Four of these seals carry compressed air across the joint between a robot's tool changer and its tool. That makes 1,600 a year.

Each sits in a pocket in a steel plate. Heights run from the pocket's floor. The pocket is 8.2 mm across, with a 4 mm air hole in the middle of the floor and a 0.3 mm radius in the corner. Its rim is at 2.5 mm. The flat tool plate comes down squarely and stops at 2.8 mm.

The joint must be tight from 6 to 10 bar and pass 150 l/min. The lock pulls the tool in with an estimated 1.6 kN, and most of that should reach the metal faces. The seal must stay put when the tool leaves, yet come out from the front when worn.

Expect dry air, workshop dust and 10 to 50 °C. Tooling money is short.

The seal has to close a 2.8 mm gap tightly without using up the lock's pull. It is nitrile rubber, moulded to a plain round shape that keeps the mould simple.

It stands 3.4 mm high, so the tool squeezes it by 0.6 mm, or 18%. The foot is a ring only 0.5 mm wide, and the inside flares from 4 mm to 6.2 mm towards it. This gives the squeezed rubber somewhere to go. I estimate about 135 N to close each seal, still to be tested. The foot also stays clear of the pocket's corner radius.

A bead 8.7 mm across grips the 8.2 mm pocket by 0.25 mm a side. It holds the seal when the tool leaves, and the soft rubber can still be pulled out from the front. Above the bead the body narrows to 8 mm.

The bore matches the 4 mm air hole. Its mouth is rounded by 0.8 mm, which leaves a flat lip 1.2 mm wide against the tool.

The model, in FreeCAD:

```python
"""Face seal."""

import math

import FreeCAD as App
import Part
from FreeCAD import Vector

RECESS = 0.3
SEAL_D, SEAL_SEAT, SEAL_BORE, SEAL_PROUD = 8.2, 2.8, 4, 0.6
SEAL_GRIP, SEAL_BEAD = 0.25, (0.7, 2.1)  # a bead holds each face seal in its pocket
SEAL_FOOT = (3.1, 3.6)  # radii of its narrow foot, which leaves the squeezed rubber room

bore, lip, bead, top = SEAL_BORE / 2, SEAL_D / 2 - 0.1, SEAL_D / 2 + SEAL_GRIP, SEAL_SEAT + SEAL_PROUD
r = 0.8  # rounds the bore's top edge
points = [Vector(x, 0, z) for x, z in (
    (bore, top - r), (bore, SEAL_BEAD[1]), (SEAL_FOOT[0], 0), (SEAL_FOOT[1], 0), (bead, SEAL_BEAD[0]),
    (bead, SEAL_BEAD[1]), (lip, SEAL_SEAT - RECESS), (lip, top), (bore + r, top))]
middle = Vector(bore + r - r * math.sqrt(0.5), 0, top - r + r * math.sqrt(0.5))
arc = Part.Arc(points[-1], middle, points[0]).toShape()
section = Part.Face(Part.Wire(Part.makePolygon(points).Edges + [arc]))
seal = section.revolve(Vector(0, 0, 0), Vector(0, 0, 1), 360)

result = seal
Part.show(result)
```
